Design the removable cover for the electronics on the back panel of a desktop printer. Take the panel's rear face, the centreline and the lower pair of pillars as zero.

- Four 50 mm pillars with M4 threads stand at x = ±124.5 mm, heights 0 and 142.
- A separate roof, 270 mm wide, has its underside at 159.5.
- A 150 x 110 mm driver board is centred at x = -40, height 65. It needs air from a 60 mm fan with M4 holes on a 50 mm square.
- A computer's sockets face right and end at x = 133. They span heights 67 to 119, and 9 to 26 mm behind the panel.
- Two looms leave to the left in grommets for 16 mm holes: 18 mm behind the panel at height 95, and 26 mm behind at height 18.
- It also carries a 16 mm power socket and a 19 x 12.7 mm snap-in switch.
- Boards on the moving bed pass below height -46.
- It must come off without disturbing the looms.
- 100 a year.

To come away from wired-up electronics, the cover must be one open shell. I fold 1.5 mm steel into a back, a floor and two side walls, 270 mm wide, and powder coat it. The roof stays on the machine. The walls stop 0.3 mm short of both roof and panel, so paint and folding errors don't hold the cover off its pillars.

Each loom hole runs out to the wall's front edge by an 11 mm slot. The grommets are closed rings and too wide for the slots, so each is first pulled out of its hole, along its loom. The cover then slides off rearwards while the looms stay put. The fan, and the power socket with its switch, ride on the cover and have to be unplugged. So does any cable in the computer's sockets, as it passes through a closed opening.

The fan sits over the driver board, behind nine slots 4 mm high that serve as its grille. Nine more, 60 x 4 mm, lie behind the computer and let the air out. A 56 x 19 mm opening in the right wall frees all the computer's sockets at once. All the cut-outs are lasered in the flat, so they add no operation.

The model, in CadQuery:

```python
"""Box cover. Back, floor and two walls, with the fan's grille, outlet slots and the computer's ports. The looms leave by slots, so it comes off without them.

The sizes below count from the machine's zero, y rearwards and z up: the panel's rear face is at y = 362, the lower pillars at z = 190.
The solid's own origin is on the centreline, at the back's outer face and the floor's underside: 51.5 mm behind the panel and 20 mm below the lower pillars."""

import math
import cadquery as cq

X, Y, Z = cq.Vector(1, 0, 0), cq.Vector(0, 1, 0), cq.Vector(0, 0, 1)
BOTH = (-1, 1)
CLEARANCE = 4.5  # M4
GROMMET_LARGE = 16
LOOM_SLOT = 11
SHEET = 1.5
PANEL_T = 2
PANEL_Y = 360
PANEL_BACK = PANEL_Y + PANEL_T
BOX_W, BOX_Z, PILLAR_L, PILLAR_X, PILLAR_Z = 270, 170, 50, 124.5, (190, 332)  # electronics box
BOX_BACK = PANEL_BACK + PILLAR_L + SHEET
SHELF_TOP = 351
STANDOFF_L = 10
COMPUTER_SIZE = (85, 56)
COMPUTER_AT = cq.Vector(88.5, PANEL_Y + STANDOFF_L, 283)
FAN_HOLES = 50
FAN = (-40, 262)  # x, z
JACK, ROCKER = (45, 197), (80, 197)  # x, z
JACK_D = 16
PANEL_PLAY = 0.4
ROCKER_HOLE = (19.2, 12.9)
X_EXIT, BASE_EXIT = (380, 285), (388, 208)  # y, z


def flange(root, out, up, width, height, t):
    """A flange folded at an inner radius of one thickness. root: the middle of the bend's start, on the outer face; height counts from that face."""
    c = math.sqrt(0.5)
    return (
        cq.Workplane(cq.Plane(root, out, out.cross(up)))
        .moveTo(0, 0)
        .threePointArc((2 * t * c, 2 * t * (1 - c)), (2 * t, 2 * t))
        .lineTo(2 * t, height)
        .lineTo(t, height)
        .lineTo(t, 2 * t)
        .threePointArc((t * c, t * (2 - c)), (0, t))
        .close()
        .extrude(width / 2, both=True)
    )


def side(x):
    """A workplane on a wall, in the machine's y and z."""
    return cq.Workplane("YZ", origin=(x, -BOX_BACK, -BOX_Z))


PILLARS = [(s * PILLAR_X, z) for s in BOTH for z in PILLAR_Z]
FAN_SCREWS = [(FAN[0] + a * FAN_HOLES / 2, FAN[1] + b * FAN_HOLES / 2) for a in BOTH for b in BOTH]

wide, low, high, deep = BOX_W - 4 * SHEET, BOX_Z + 2 * SHEET, SHELF_TOP - SHEET - 0.3, BOX_BACK - PANEL_BACK - 0.3

# Back, in the machine's x and z
cover = (
    cq.Workplane("XZ", origin=(0, 0, -BOX_Z))
    .moveTo(0, (low + high) / 2).rect(wide, high - low)
    .moveTo(*ROCKER).rect(*ROCKER_HOLE)
    .moveTo(*JACK).circle((JACK_D + PANEL_PLAY) / 2)
    .pushPoints(PILLARS + FAN_SCREWS).circle(CLEARANCE / 2)
    .pushPoints([(COMPUTER_AT.x - 10, COMPUTER_AT.z + 7 * row) for row in range(-4, 5)]).slot2D(60, 4)
)
for row in range(-4, 5):
    cover = cover.moveTo(FAN[0], FAN[1] + 6 * row).slot2D(2 * math.isqrt(28 ** 2 - (6 * row) ** 2), 4)
cover = cover.extrude(SHEET)

# Walls and floor
for s in BOTH:
    root = cq.Vector(s * wide / 2, 0, (low + high) / 2 - BOX_Z)
    cover = cover.union(flange(root, X * s, -Y, high - low, deep, SHEET))
cover = cover.union(flange(cq.Vector(0, 0, low - BOX_Z), -Z, -Y, wide, deep, SHEET))

# The computer's ports
ports = (
    side(BOX_W / 2)
    .moveTo(COMPUTER_AT.y + 9.5, COMPUTER_AT.z)
    .rect(19, COMPUTER_SIZE[1])
    .extrude(-SHEET)
    .edges("|X")
    .fillet(1)
)
cover = cover.cut(ports)

# Loom exits, open to the wall's front edge
for y, z in (X_EXIT, BASE_EXIT):
    slot = side(-BOX_W / 2).moveTo((PANEL_BACK + y) / 2, z).rect(y - PANEL_BACK, LOOM_SLOT).extrude(SHEET)
    hole = side(-BOX_W / 2).moveTo(y, z).circle(GROMMET_LARGE / 2).extrude(SHEET)
    cover = cover.cut(slot).cut(hole)

result = cover
```
